Needed: a dark surround that holds a tiny camera in the nose of a toy quadcopter, 200,000 a year. The datum is the flat seat in the nose, where it crosses the lens axis.

- Seat: a recess in white ABS, 6.5 mm wide at the bottom and 10.5 mm at the top, from 3.0 mm below the axis to 3.2 mm above, corner radius 1.7 mm. A 6.0 mm hole on the axis leads through the 1.1 mm wall.
- Camera: a 4.0 mm barrel enters from behind and ends 1.5 mm ahead of the seat. Its square body stops 1.6 mm behind the seat.
- A red lamp, 2.6 mm wide, is joined to the barrel's underside, reaches 2.6 mm below the axis and ends 1.9 mm ahead of the seat. It must be seen from the front.
- The part stays within 2.3 mm ahead of the seat, so that the tip of the nose above it meets a table's edge first.
- Both joints are permanent. No stray light round the lens.

Black ABS keeps light from the white nose away from the lens and glues well to the ABS nose. The part is injection moulded, with every surface drawn along the lens axis, so the mould needs no slides. Spigot, bore and slot have 0.5° of draft, with the spigot narrowing and the bore and slot widening toward the back: 0.03 mm a side over the bore's 3.1 mm. With straight sides they would scrape along the steel over their whole length as the part is pushed out.

The plate follows the recess with 0.1 mm of gap all round and is 1.2 mm thick. Its sides lean in by 0.35 mm toward the front. A ring 5.4 mm across and 0.3 mm high surrounds the lens and ends flush with the barrel, 1.5 mm ahead of the seat and inside the 2.3 mm limit.

Behind, a spigot, 5.85 mm across at the seat and 5.82 mm at its end, enters the 6.0 mm hole, which leaves at least 0.15 mm for glue. It is 1.6 mm long, so the camera's body rests on its end.

The bore widens from 4.15 mm at the front to 4.20 mm, and has a lead-in at the back. A slot, 2.75 mm wide at the front and 2.80 mm at the back, runs from it through the bottom edge, so barrel and red lamp slide in together as one piece. But this leaves nothing black between the lamp and the lens: the lamp's tip stands 0.4 mm ahead of the barrel and shines across the glass, so the need for no stray light is missed. The lamp must be made at least 0.4 mm shorter, to end no more than 1.5 mm ahead of the seat; the barrel's own dark wall then screens the lens. The model doesn't have this change yet: it lacks the lamp's length.

The model, in CadQuery:

```python
"""Lens bezel, drawn in the aircraft's frame: the datum, on the seat and the lens axis, lies at (0, -24.2, 21.6). Front toward -y, z up."""

import cadquery as cq

LEAD_IN = 0.3  # at the back of the bore
LENS_Z, LENS_SEAT = 21.6, -24.2
BEZEL_WIDTHS, BEZEL_Z, BEZEL_DEPTH, BEZEL_CORNER = (6.4, 10.2), (18.7, 24.7), 1.2, 1.6
BEZEL_RING = (5.4, 0.3)  # round the lens: across, high
GLUE_PLAY = 0.15  # on the diameter of glued seats
LENS_D = 4
BEZEL_SPIGOT, BEZEL_SPIGOT_LENGTH = 6, 1.6
RECORD_LAMP = (2.6, 19)  # width, z of its underside
LEAN = 0.00873  # 0.5 degrees of draft on spigot, bore and slot: a side, for each mm of length


def inset(points, by):
    """An anticlockwise polygon with each side moved in by that much."""
    out = []
    for a, b, c in zip(points[-1:] + points[:-1], points, points[1:] + points[:1]):
        m, n = (cq.Vector(p[1] - q[1], q[0] - p[0]).normalized() for p, q in ((a, b), (b, c)))
        corner = cq.Vector(*b) + (m + n) * (by / (1 + m.dot(n)))
        out.append((corner.x, corner.y))
    return out


def bezel_face(grow=0):
    """Outline of the lens bezel, on the seat in the nose."""
    low, high = BEZEL_WIDTHS
    outline = inset([(low / 2, BEZEL_Z[0]), (high / 2, BEZEL_Z[1]), (-high / 2, BEZEL_Z[1]), (-low / 2, BEZEL_Z[0])], -grow)
    return cq.Sketch().polygon([*outline, outline[0]]).vertices().fillet(BEZEL_CORNER + grow).reset()


def bezel_body():
    plate = (
        cq.Workplane("XZ", origin=(0, LENS_SEAT, 0))
        .placeSketch(bezel_face(), bezel_face(-0.35).moved(cq.Location(cq.Vector(0, 0, BEZEL_DEPTH))))
        .loft(ruled=True)
    )
    r = (BEZEL_SPIGOT - GLUE_PLAY) / 2  # glued into the nose
    spigot = cq.Workplane(
        obj=cq.Solid.makeCone(
            r, r - BEZEL_SPIGOT_LENGTH * LEAN, BEZEL_SPIGOT_LENGTH, cq.Vector(0, LENS_SEAT, LENS_Z), cq.Vector(0, 1, 0)
        )
    )
    spigot = spigot.faces(">Y").edges().chamfer(0.25)
    ring = (
        cq.Workplane("XZ", origin=(0, LENS_SEAT - BEZEL_DEPTH, LENS_Z))
        .circle(BEZEL_RING[0] / 2)
        .extrude(BEZEL_RING[1], taper=20)
    )
    return plate.union(spigot).union(ring)


def bezel_bore():
    """The bore for the lens barrel, and the slot for the recording lamp under it. Both widen toward the back."""
    r, half = (LENS_D + GLUE_PLAY) / 2, (RECORD_LAMP[0] + GLUE_PLAY) / 2  # at the front
    back, length = LENS_SEAT + BEZEL_SPIGOT_LENGTH, BEZEL_SPIGOT_LENGTH + BEZEL_DEPTH + BEZEL_RING[1]
    centre, forward, bottom = cq.Vector(0, back, LENS_Z), cq.Vector(0, -1, 0), BEZEL_Z[0] - 1
    wide = half + length * LEAN
    slot = (
        cq.Workplane("XY", origin=(0, 0, bottom))
        .polyline([(-half, back - length), (half, back - length), (wide, back), (-wide, back)])
        .close()
        .extrude(LENS_Z - bottom)
    )
    barrel = cq.Workplane(obj=cq.Solid.makeCone(r + length * LEAN, r, length, centre, forward))
    lead_in = cq.Workplane(obj=cq.Solid.makeCone(r + LEAD_IN, r - LEAD_IN, 3 * LEAD_IN, centre, forward))
    return barrel.union(slot).union(lead_in)


result = bezel_body().cut(bezel_bore())
```
